A wooden display truck in 1920s style needs a radiator grille that stands out in colour against the front of its bonnet. That front is a flat upright face, 52 mm wide and 40 mm high, with its top corners clipped by 8 mm across and 9.5 mm down. The grille's foot rests on a chassis ledge that runs 3 mm forward of the face, level with its lower edge. Two headlamps ahead of it leave 60 mm between them. A knock of 50 N from the front presses it against the bonnet. It is painted, stays indoors, and 500 are wanted each year.

The bonnet backs the whole grille, so a knock only compresses it and thickness matters little for strength. I use 3 mm plywood, which just fills the ledge and is routed to outline in one pass.

At 42 mm wide and 33 mm high it leaves a border of bonnet showing, 5 mm at each side and 7 mm above, so that it reads as a separate radiator. The top corners are clipped by 10 mm across and 8 mm down, to echo the bonnet, and leave a 22 mm top edge. There are no slots or bars; the face is left plain for paint. The back is flat, and glue over its full area holds it.

The part in CadQuery (millimetres):

```python
"""Grille, lying on its back: the foot is along y = 0 and the front face is up."""

import cadquery as cq

THIN = 3
GRILLE_W, GRILLE_H, GRILLE_TOP, GRILLE_SHOULDER = 42, 33, 22, 8


def shouldered(width, height, top, shoulder):
    """Outline of the bonnet and the grille: a rectangle with clipped top corners."""
    half = [(width / 2, 0), (width / 2, height - shoulder), (top / 2, height)]
    return half + [(-x, y) for x, y in reversed(half)]


result = (
    cq.Workplane("XY")
    .polyline(shouldered(GRILLE_W, GRILLE_H, GRILLE_TOP, GRILLE_SHOULDER))
    .close()
    .extrude(THIN)
)
```
